This piece joins a 0.75 kg camera to the clamp on its post and lets a user tilt the camera by hand and then lock it; six a year, outdoors. The clamp, 22 mm across, has a bore 12 mm wide and 8.5 deep on the tilt axis. Two M5 set screws with dog points, 3.5 mm across and 2.5 long, enter it 4.5 mm behind the clamp's face, 45° to either side of straight down, and are turned with a 2.5 mm key. The camera's side is flat, with M4 threads 8 mm deep, 20 mm to each side of the axis; its weight acts 33 mm ahead of the axis, and it must not fall off when the set screws are merely eased.

The tilt needs a pivot and the camera needs a plate, so I mill both from one 6061 bar. The pivot is 11.96 mm across and 8 long, a close greased fit in the bore.

A groove round the pivot, 4 mm wide and 2 deep, takes the dog points. Tightened on its floor, they hold the 0.75 × 9.81 × 0.033 = 0.24 N m of the camera. Eased, they still stand in the groove: each must back out 2 / 0.8 = 2.5 turns before the flange can leave.

The plate is a lozenge, 25 mm across the middle to cover the clamp and 13 at the ends round the screws. It is 5 mm thick. The M4 heads are sunk 2.5 mm, so they stand only 1.5 proud. Unsunk, they would stand 4 mm and block the key wherever the tilt brings one in line with a set screw.

The part in build123d (millimetres):

```python
"""Camera flange."""

import math
from build123d import *

CLEAR = {3: 3.4, 4: 4.5, 5: 5.5, 6: 6.6, 8: 9.0}
PILOT_PLAY = 0.04
LEAD_IN = 0.5
LOZENGE_T, LOZENGE_HOLES, LOZENGE_D, LOZENGE_END_D = 5, 40, 25, 13
LOZENGE_SEAT_D, LOZENGE_SEAT = 8, 2.5               # sinks the camera's screws, so that a key passes them to the set screws
PIVOT_D, PIVOT_L = 12, 8                            # the greased flange is turned by hand in the clamp
PIVOT_GROOVE_D, PIVOT_GROOVE_W, PIVOT_GROOVE_Z = 8, 4, 4.5      # the dog points stand 2 deep in it: each screw must back out 2.5 turns to free it
UP = (Align.CENTER, Align.CENTER, Align.MIN)
PZ = (0, 0, 1)
BOTH = (-1, 1)


def at(point, z_dir=PZ, x_dir=None):
    return Location(Plane(point, x_dir=x_dir, z_dir=z_dir))


def pair(span, centre=(0, 0)):
    return [(centre[0] + i * span / 2, centre[1]) for i in BOTH]


def lifted(points, z):
    return [(x, y, z) for x, y in points]


def holes(points, along, d, depth):
    with Locations(*[at(p, along) for p in points]):
        Cylinder(d / 2, depth, align=UP, mode=Mode.SUBTRACT)


def turned(profile):
    """A half section, as (diameter, z), ready to revolve about Z."""
    with BuildSketch(Plane.XZ) as half:
        with BuildLine():
            Polyline([(d / 2, z) for d, z in profile], close=True)
        make_face()
    return half.sketch


def lozenge_outline():
    lean = math.asin((LOZENGE_D - LOZENGE_END_D) / LOZENGE_HOLES)
    u, v = math.sin(lean) / 2, math.cos(lean) / 2
    end, waist = (LOZENGE_HOLES / 2 + LOZENGE_END_D * u, LOZENGE_END_D * v), (LOZENGE_D * u, LOZENGE_D * v)
    with BuildSketch() as shape:
        with BuildLine():
            ThreePointArc((end[0], -end[1]), ((LOZENGE_HOLES + LOZENGE_END_D) / 2, 0), end)
            Line(end, waist)
            Line((end[0], -end[1]), (waist[0], -waist[1]))
            mirror(about=Plane.YZ)
            for s in BOTH:
                ThreePointArc((waist[0], s * waist[1]), (0, s * LOZENGE_D / 2), (-waist[0], s * waist[1]))
        make_face()
    return shape.sketch


def lozenge(hole_d):
    """Z = 0 lies on the clamp; the set screws bear in the pivot's groove, which keeps the flange on when they are eased."""
    pivot, near, far = PIVOT_D - PILOT_PLAY, PIVOT_GROOVE_Z - PIVOT_GROOVE_W / 2, PIVOT_GROOVE_Z + PIVOT_GROOVE_W / 2
    with BuildPart() as flange:
        extrude(lozenge_outline(), LOZENGE_T, dir=PZ)
        revolve(turned([
            (0, 0), (pivot, 0), (pivot, -near), (PIVOT_GROOVE_D, -near), (PIVOT_GROOVE_D, -far), (pivot, -far),
            (pivot, LEAD_IN - PIVOT_L), (pivot - 2 * LEAD_IN, -PIVOT_L), (0, -PIVOT_L)]), Axis.Z)
        holes(lifted(pair(LOZENGE_HOLES), 0), PZ, hole_d, LOZENGE_T)
    return flange.part


with BuildPart() as flange:
    add(lozenge(CLEAR[4]))
    holes(lifted(pair(LOZENGE_HOLES), 0), PZ, LOZENGE_SEAT_D, LOZENGE_SEAT)

result = flange.part
```
